Between the copper and the steel of a servo motor's stator slot there must be insulation that survives needle winding, about 110 °C and a drive with a 340 V direct-current link. Measured from the motor's axis, the slot has a flat floor at 24.5 mm with 0.5 mm corners. It runs inward along 4.2 mm wide teeth, narrows where the teeth widen to 6 mm between 16.2 and 15.5 mm, and opens 1.8 mm wide into a 30 mm bore in which the rotor turns. The steel is 53 mm long. Plastic end pieces sit on both its faces and accept up to 0.9 mm of insulation standing out. The first turn lies about 16.4 mm from the axis. Twelve slots a motor make 1.2 million pieces a year.

Film takes less of the slot than a moulded lining would, and copper needs that room. PET film of 0.25 mm stands the temperature. It is cut on a steel-rule die and creased hot to the slot's outline.

The bends have a 0.5 mm outside radius, so the film lies in the floor's corners. Its sides follow the teeth, wrap round their widened tips and run on into the opening. That puts about 2 mm of film surface between the first turn and the nearest bare steel. The lips stop 0.25 mm short of the bore, clear of the rotor.

The liner is 54.6 mm long. It stands 0.8 mm out of each end of the steel, so no wire meets the sharp edge of the last ply, and the end pieces can locate on it.

CAD program (CadQuery, mm):

```python
"""Slot liner. Its lips put 2 mm of film between the first turn and the nearest bare steel."""

from math import atan2, cos, dist, radians, sin, tan
import cadquery as cq

TEETH, PLIES, PLY = 12, 106, 0.5
STACK_L = PLIES * PLY
TOOTH_W = 4.2
SHOE_W = 6
SHOE_TIP = 15.5
SHOE_ROOT = 16.2
SLOT_FLOOR = 24.5
HALF_PITCH = 180 / TEETH
LINER_T, LINER_R, LINER_LIP = 0.25, 0.25, 14.95  # polyester film, folded round the shoes and into the slot's opening
LINER_OVER = 0.8
LINER_L = STACK_L + 2 * LINER_OVER


def spun(point, degrees):
    x, y = point
    return x * cos(radians(degrees)) - y * sin(radians(degrees)), x * sin(radians(degrees)) + y * cos(radians(degrees))


def slot_corner(x, off=0):
    """Where a line along a tooth, x from its middle, meets the slot's floor."""
    return (SLOT_FLOOR - off - x * sin(radians(HALF_PITCH))) / cos(radians(HALF_PITCH))


def slot_outline(off, start):
    """One slot about its own middle line on Y, this far from the steel: opening, shoe, flank and floor."""
    mitre = off * tan(atan2((SHOE_W - TOOTH_W) / 2, SHOE_ROOT - SHOE_TIP) / 2)
    shoe, flank = SHOE_W / 2 + off, TOOTH_W / 2 + off
    side = [spun(p, HALF_PITCH) for p in ((shoe, start), (shoe, SHOE_TIP + mitre), (flank, SHOE_ROOT + mitre), (flank, slot_corner(flank, off)))]
    return [*side, *[(-x, y) for x, y in side[::-1]]]


def upright_at(points):
    """Picks the edges that stand on these points of the outline."""
    return lambda edge: any(dist(p, (edge.Center().x, edge.Center().y)) < 0.01 for p in points)


STEEL_SIDE = slot_outline(0, LINER_LIP)
WIRE_SIDE = slot_outline(LINER_T, LINER_LIP)

# the film bends one way round the shoes and the other way in the slot's corners
INNER_BENDS = [STEEL_SIDE[1], STEEL_SIDE[6], *WIRE_SIDE[2:6]]
OUTER_BENDS = [WIRE_SIDE[1], WIRE_SIDE[6], *STEEL_SIDE[2:6]]

liner = (
    cq.Workplane("XY")
    .polyline([*STEEL_SIDE, *WIRE_SIDE[::-1]])
    .close()
    .extrude(LINER_L)
)
liner = liner.edges("|Z").filter(upright_at(INNER_BENDS)).fillet(LINER_R)
liner = liner.edges("|Z").filter(upright_at(OUTER_BENDS)).fillet(LINER_R + LINER_T)

result = liner
```
